Where a robot's cable conduit leaves a 2 mm sheet cover, each movement of the arm levers on the fitting. The cover needs backing there, on its outer face. Datum: the fitting's centre, x and y in the plane of the cover.

- Fitting: M36 thread, 15 mm long under a 48 mm shoulder; its lock nut inside the cover is 6 mm high.
- Two M5 threads under the cover, at (56, -32) and (56, 36), are free for this part.
- Heads of the cover's other screws, 9.5 mm across, at (-54, 38), (-53, 8), (-51, -11) and (-44, -32), must stay accessible.
- The cover bends at y = 57 and ends at y = -41; a wall stands at x = 68.
- Splashes of drink and wiping.
- One per robot, 300 robots a year.

A flat doubler spreads the fitting's leverage over more of the cover. At 2 mm it makes the stack 4 mm thick. With the 6 mm lock nut that uses 10 of the fitting's 15 mm of thread.

It fills the space available: from the cover's front edge to 3 mm short of the bend, and to 3 mm from the wall. The left edge slants, because the row of screw heads does; it passes them all, so the plate can come off while the cover stays screwed down on that side.

The fitting itself clamps the plate through a 36.5 mm hole, and two 5.5 mm holes take M5 screws on the wall side. DC01 is the cheap choice for a flat blank. It is laser-cut with 3 mm corners and powder-coated against drink.

The model, in build123d:

```python
"""Fitting plate. The brief's datum, the fitting's centre, lies at FITTING_AT, with x and y the same way; z = 0 is the face that lies on the cover."""

from math import radians, tan
from typing import NamedTuple
from build123d import *

REAMING = 0.2
SHEET = 2
THREAD_PITCH = {3: 0.5, 4: 0.7, 5: 0.8, 6: 1, 8: 1.25, 10: 1.5, 14: 2, 16: 1.5, 20: 1.5, 36: 1.5}
CLEARANCE = {3: 3.4, 4: 4.5, 5: 5.5, 6: 6.6, 8: 9, 10: 11, 14: 15.5}
DRILL_POINT = 140
FITTING_AT = (-152, -22)
FITTING_THREAD = 36
FITTING_PLATE = [(-199, 32, 3), (-189, -63, 3), (-87, -63, 3), (-87, 32, 3)]
X, Y, Z = Vector(1, 0, 0), Vector(0, 1, 0), Vector(0, 0, 1)


def seat(at, out, x=None):
    """A place whose z axis is out. On a face across x its own x runs along y, on the others along x."""
    return Plane(at, x or (Y if abs(out.X) > 0.9 else X), out).location


class Holes(NamedTuple):
    """Equal holes: their mouths, and the way out of the metal. Kinds: through, blind, flat, reamed, reamed home, reamed through, tapped, tapped through."""

    at: list
    out: Vector
    d: float
    depth: float
    kind: str = "through"
    point: float = DRILL_POINT

    @property
    def drill(self):
        return self.d - THREAD_PITCH[self.d] if "tapped" in self.kind else round(self.d - REAMING, 1) if "reamed" in self.kind else self.d

    @property
    def drilled(self):
        return self.depth + 2 * THREAD_PITCH[self.d] if self.kind == "tapped" else self.depth + 1 if self.kind == "reamed" else self.depth

    def section(self):
        r, core = self.d / 2, self.drill / 2
        if "through" in self.kind:
            return [(0, 0.1), (r, 0.1), (r, -self.depth), (0, -self.depth)]
        if self.kind == "flat":
            return [(0, 0), (r, 0), (r, -self.depth), (0, -self.depth)]
        step = [(r, -self.depth), (core, -self.depth)] if core < r else []
        return [(0, 0), (r, 0), *step, (core, -self.drilled), (0, -self.drilled - core / tan(radians(self.point / 2)))]

    def threads(self):
        return [{"male": False, "d": self.d, "pitch": THREAD_PITCH[self.d], "from": list(p), "to": list(Vector(p) - self.out * self.depth)} for p in self.at]


def outline(points):
    """A face through (x, y) or (x, y, corner radius)."""
    with BuildSketch() as sketch:
        Polygon(*(p[:2] for p in points), align=None)
        for x, y, r in (p for p in points if len(p) == 3):
            fillet(sketch.vertices().sort_by_distance((x, y, 0))[0], r)
    return sketch.sketch.face()


def prism(face, plane, start, end):
    """A face of the plane, drawn from start to end along its normal."""
    return Solid.extrude(plane.offset(start) * face, plane.z_dir * (end - start))


def turned(section, at=(0, 0, 0), way=Z):
    """A solid of revolution from (radius, height) or (radius, height, corner radius)."""
    return Solid.revolve(Plane.XZ * outline(section), 360, Axis.Z).moved(seat(at, way))


def block(x0, x1, y0, y1, z0, z1):
    return Solid.make_box(x1 - x0, y1 - y0, z1 - z0, Plane((x0, y0, z0)))


def cut(*features):
    """Takes holes and bores out of the part that is being built."""
    tools = []
    for feature in features:
        tool = turned(feature.section())
        tools += [tool.moved(seat(p, feature.out)) for p in (feature.at if isinstance(feature, Holes) else [feature.at])]
    add(tools, mode=Mode.SUBTRACT)


def bend_axis(bend):
    along = (Vector(bend.end) - Vector(bend.start)).normalized()
    left = Z.cross(along)
    centre = Vector(bend.start) - left * bend.allowance / 2 + Z * (bend.thickness + bend.radius if bend.angle > 0 else -bend.radius)
    return centre, along, left


def swung(bend):
    """Takes a place on the flat beyond a bend to where it lies once bent."""
    centre, along, left = bend_axis(bend)
    return Pos(centre) * Location((0, 0, 0), along, bend.angle) * Pos(-centre - left * bend.allowance)


def folded(blank, thickness, bends):
    """A flat blank, bent along its lines, the outermost first."""
    sheet = prism(blank, Plane.XY, 0, thickness)
    for bend in bends:
        centre, along, left = bend_axis(bend)
        root = Plane((centre.X, centre.Y, 0), along, Z)
        zone = block(-1000, 1000, 0, bend.allowance, -0.1, thickness + 0.1).moved(root.location)
        strip = (sheet & zone).solid()
        body, leg = sorted((sheet - zone).solids(), key=lambda s: (s.center() - centre).dot(left))
        arc = Solid.revolve(strip.faces().sort_by(Axis(centre, left))[0], abs(bend.angle), Axis(centre, along * (1 if bend.angle > 0 else -1)))
        sheet = body.fuse(arc, leg.moved(swung(bend)), tol=0.01).clean().solid()
    return sheet


def pierced(face, *holes):
    """A flat face with (diameter, points) cut out of it."""
    with BuildSketch() as sketch:
        add(face)
        for d, points in holes:
            with Locations(*(tuple(p)[:2] for p in points)):
                Circle(d / 2, mode=Mode.SUBTRACT)
    return sketch.sketch.face()


FITTING_PLATE_SCREWS = [(-96, -54), (-96, 14)]


def sheet(blank, thickness, bends=(), holes=()):
    with BuildPart() as part:
        add(folded(blank, thickness, bends))
        if holes:
            cut(*holes)
    return part.part


def fitting_plate():
    return pierced(outline(FITTING_PLATE), (CLEARANCE[5], FITTING_PLATE_SCREWS), (FITTING_THREAD + 0.5, [FITTING_AT])), SHEET, [], []


result = sheet(*fitting_plate())
```
